Each year 200,000 ATV voltage regulators need a battery socket for a sealed three-way plug, which holds two 6.3 x 0.8 mm brass blades, is watertight to IP67 at 128 °C and keeps a 100 N pull off the blades' solder. From the centre of the blade plane, 1.5 mm outside the housing's rim (x outward, z towards the circuit board), the blades lie at y ±10.3 mm, with tips at x 10.5 and 2 mm holes at x -4; the plug seals in a 33.4 x 12.4 mm bore centred on z -1.5, with its mouth at x 18.5, has grooves underneath at y ±4.6 and 8 (the generator's plug: ±4.6 and -8), and latches underneath at x 13. Inside, resin reaches x -2.5, the board's underside is at z 5.4 behind x -6, and a 1.8 mm cast rib at x -5.75 has its crest at z -7.2.

The socket is moulded in PBT-GF30 round its blades, and the plastic keys through their holes. A 1.5 mm lead-in at 20° lets the plug's seal into the smooth bore.

Two guide ribs fit the plug's grooves. The key rib at y = 8 meets no groove in the generator's plug, so it keeps that plug out.

A pull enters at the latch lug, a ramp with a square back: 100 N / (2.4 x 4.5 mm) = 9 MPa in shear. It leaves through a 1.5 mm rear wall that hooks 2.5 mm behind the cast rib's crest. With the load at the wall's tip, 100 N x 8.2 mm / 11.9 mm³ = 69 MPa in bending, ignoring gussets and resin, to be tested hot.

The flange is 4.5 mm thick, so its back stands 2 mm deep in the resin. Dimples up to 3 mm deep even out its walls. Four standoffs reach up to the board.

CAD program (FreeCAD, mm):

```python
"""Black socket."""

import FreeCAD as App
import Part
from FreeCAD import Vector
from math import cos, radians, sin, tan

HEIGHT = 37
DRAFT = 1
LEAN = tan(radians(DRAFT))
LAND_Z = 8
PAD_T = 0.3
COPPER_T = 0.8
PHASE_Z = HEIGHT - LAND_Z + PAD_T
BOARD_Z = PHASE_Z + COPPER_T
SOCKET_Z = 24.7
SOCKET_DRAFT = 0.6
SHROUD_LENGTH, SHROUD_WIDTH, SHROUD_TOP, SHROUD_BOTTOM, SHROUD_R, SHROUD_WALL = 18.5, 36, 6, -9, 5, 1.3
LEAD_IN, LEAD_ANGLE, RIM_R = 1.5, 20, 0.3  # lets the plug's seal in
FLANGE_T, FLANGE_WIDTH, FLANGE_TOP, FLANGE_BOTTOM, FLANGE_R = 4.5, 36.6, 8.5, -9.7, 0.6  # its back stands 2 deep in the resin
RIB_LENGTH, RIB_T, EDGE_R, GUIDE_Y, GUIDE_H, KEY_Y, KEY_H = 15, 1.5, 0.4, 4.6, 3.3, 8, 2.2
DC_KEY = 1
LATCH_BACK, LATCH_LENGTH, LATCH_FLAT, LATCH_WIDTH, LATCH_H = 13, 4.5, 1, 2.4, 1.7
WEB_LENGTH, WEB_T, WEB_TOP, WEB_BOTTOM, WEB_HEAD, WEB_FOOT = 14.5, 1.2, 1, -4.8, 4, 2
DIMPLE_WIDTH, DIMPLE_H, DIMPLE_ROWS = 5.8, 1.8, ((2.7, 3), (-2.7, 3), (-5.5, 1.2))  # z and depth
SHELF_BACK, SHELF_WIDTH, SHELF_T, STANDOFF_T, GUSSET_H = -8.5, 33, 3, 1.5, 6.5
BLADE_WIDTH, BLADE_T, BLADE_PITCH, BLADE_TIP = 6.3, 0.8, 10.3, 10.5
TAIL_X, KEY_HOLE_X, KEY_HOLE_D = -11.5, -4, 2
AC_WAYS, DC_WAYS = (BLADE_PITCH, 0, -BLADE_PITCH), (BLADE_PITCH, -BLADE_PITCH)


def drafted_box(length, width, height, taper):
    """A box centred on the Y axis, length along X and width along Z, that narrows as it rises along Y."""
    d = height * tan(radians(taper))
    return Part.makeWedge(-length / 2, 0, -width / 2, d - width / 2, d - length / 2,
                          length / 2, height, width / 2, width / 2 - d, length / 2 - d)


def rounded_outline(x, y, z, width, height, r):
    """A rounded rectangle across the X axis."""
    arcs = []
    for i, (side, up) in enumerate(((1, 1), (-1, 1), (-1, -1), (1, -1))):
        centre = Vector(x, y + side * (width / 2 - r), z + up * (height / 2 - r))
        angles = [radians(90 * i + a) for a in (0, 45, 90)]
        arcs.append(Part.Arc(*[centre + Vector(0, r * cos(a), r * sin(a)) for a in angles]))
    edges = []
    for arc, following in zip(arcs, arcs[1:] + arcs[:1]):
        edges += [arc.toShape(), Part.makeLine(arc.EndPoint, following.StartPoint)]
    return Part.Wire(edges)


def pocket(x, y, z, width, height, r, depth, taper):
    """A rounded pocket that goes back from x and narrows."""
    d = depth * tan(radians(taper))
    return Part.makeLoft([rounded_outline(x, y, z, width, height, r),
                          rounded_outline(x - depth, y, z, width - 2 * d, height - 2 * d, r - d)], True, True)


def make_blade(y):
    """The straight run of a blade, from its tip out through the back of the socket."""
    blade = Part.makeBox(BLADE_TIP - TAIL_X, BLADE_WIDTH, BLADE_T, Vector(TAIL_X, y - BLADE_WIDTH / 2, -BLADE_T / 2))
    # the socket's plastic keys through it
    return blade.cut(Part.makeCylinder(KEY_HOLE_D / 2, 4 * BLADE_T, Vector(KEY_HOLE_X, y, -2 * BLADE_T)))


def rib(y, high):
    """A rib under the shroud, from its mouth back to a sloping end."""
    d = high * tan(radians(2 * DRAFT))
    back, front = SHROUD_LENGTH - RIB_LENGTH, SHROUD_LENGTH - EDGE_R
    part = Part.makeWedge(back, 0, -RIB_T / 2, d - RIB_T / 2, back + high,
                          front, high, RIB_T / 2, RIB_T / 2 - d, front - d)
    part = part.rotated(Vector(0, 0, 0), Vector(1, 0, 0), -90).translated(Vector(0, y, SHROUD_BOTTOM))
    return part.makeFillet(EDGE_R, [e for e in part.Edges if e.CenterOfMass.z < SHROUD_BOTTOM - EDGE_R])


def socket_body(key_side):
    """The outside of a socket: two ribs guide the plug, and a key rib on one side keeps the wrong one out."""
    ribs = [rib(GUIDE_Y, GUIDE_H), rib(-GUIDE_Y, GUIDE_H), rib(key_side * KEY_Y, KEY_H)]
    right = [(SHROUD_WIDTH / 2 - LEAN * abs(z), z) for z in (SHROUD_BOTTOM, 0, SHROUD_TOP)]
    # Shroud; its sides lean in from the plane of the blades
    section = [Vector(-1, y, z) for y, z in right + [(-y, z) for y, z in reversed(right)]]
    shroud = Part.Face(Part.makePolygon(section + section[:1])).extrude(Vector(SHROUD_LENGTH + 1, 0, 0))
    shroud = shroud.makeFillet(SHROUD_R, [e for e in shroud.Edges if e.BoundBox.XLength > 1 and abs(e.CenterOfMass.z) > 1])
    shroud = shroud.makeFillet(RIM_R, [e for e in shroud.Edges if e.CenterOfMass.x > SHROUD_LENGTH - RIM_R])
    # Latch lug: a ramp with a square back
    profile = [Vector(LATCH_BACK + x, -LATCH_WIDTH / 2, SHROUD_BOTTOM + z)
               for x, z in ((0, 0), (0, -LATCH_H), (LATCH_FLAT, -LATCH_H), (LATCH_LENGTH, 0), (0, 0))]
    lug = Part.Face(Part.makePolygon(profile)).extrude(Vector(0, LATCH_WIDTH, 0))
    # Flange; behind it a shelf round the blades, standoffs for the board, and a rear wall that hooks behind the housing's stop
    blocks = []
    for x0, x1, width, ys, heights in (
            (-FLANGE_T, 0, FLANGE_WIDTH, [0], [FLANGE_TOP, FLANGE_BOTTOM]),
            (SHELF_BACK, -1, SHELF_WIDTH, [0], [SHELF_T / 2, -SHELF_T / 2]),
            (SHELF_BACK, -1, STANDOFF_T, [k * BLADE_PITCH / 2 for k in (-3, -1, 1, 3)], [BOARD_Z - SOCKET_Z, -GUSSET_H]),
            (SHELF_BACK, SHELF_BACK + STANDOFF_T, SHELF_WIDTH, [0], [FLANGE_BOTTOM])):
        for height in heights:
            block = drafted_box(x1 - x0, width, abs(height), SOCKET_DRAFT)
            block = block.rotated(Vector(0, 0, 0), Vector(1, 0, 0), 90 if height > 0 else -90)
            blocks += [block.translated(Vector((x0 + x1) / 2, y, 0)) for y in ys]
    body = shroud.multiFuse(ribs + [lug] + blocks).removeSplitter()
    return body.makeFillet(FLANGE_R, [e for e in body.Edges if e.BoundBox.XLength > 1
                                      and abs(e.CenterOfMass.y) > SHROUD_WIDTH / 2 and abs(e.CenterOfMass.z) > 1])


def partition(y):
    """A T-shaped partition with a foot, standing on the floor of the mouth."""
    parts = []
    for z, width, height in (((WEB_TOP + WEB_BOTTOM) / 2, WEB_T, WEB_TOP - WEB_BOTTOM),
                             (WEB_BOTTOM, WEB_HEAD, WEB_T),
                             (WEB_TOP, WEB_FOOT, WEB_T)):
        part = drafted_box(width, height, WEB_LENGTH, SOCKET_DRAFT)
        parts.append(part.rotated(Vector(0, 0, 0), Vector(0, 0, 1), -90).translated(Vector(0, y, z)))
    return parts[0].multiFuse(parts[1:]).removeSplitter()


def socket_mouth(ways):
    """The room in the shroud, less two T-shaped partitions; its floor has dimples, and one more in an empty way."""
    dimples = [(AC_WAYS, z, depth) for z, depth in DIMPLE_ROWS] + [([y], 0, DIMPLE_ROWS[0][1]) for y in AC_WAYS if y not in ways]
    room, lead_in = [
        pocket(SHROUD_LENGTH, 0, (SHROUD_TOP + SHROUD_BOTTOM) / 2,
               SHROUD_WIDTH - 2 * wall, SHROUD_TOP - SHROUD_BOTTOM - 2 * wall, SHROUD_R - wall, depth, taper)
        for wall, depth, taper in ((SHROUD_WALL, SHROUD_LENGTH, SOCKET_DRAFT),
                                   (SHROUD_WALL - LEAD_IN * tan(radians(LEAD_ANGLE)), 2 * LEAD_IN, LEAD_ANGLE))]
    mouth = room.fuse(lead_in).cut([partition(-BLADE_PITCH / 2), partition(BLADE_PITCH / 2)])
    return mouth.multiFuse([pocket(0, y, z, DIMPLE_WIDTH, DIMPLE_H, EDGE_R, depth, SOCKET_DRAFT)
                            for ys, z, depth in dimples for y in ys])


def blades(ways):
    return [make_blade(y) for y in ways]


def socket(key_side, ways):
    part = socket_body(key_side).cut(socket_mouth(ways))
    for blade in blades(ways):
        part = part.cut(blade)
    return part


result = socket(DC_KEY, DC_WAYS)
Part.show(result)
```
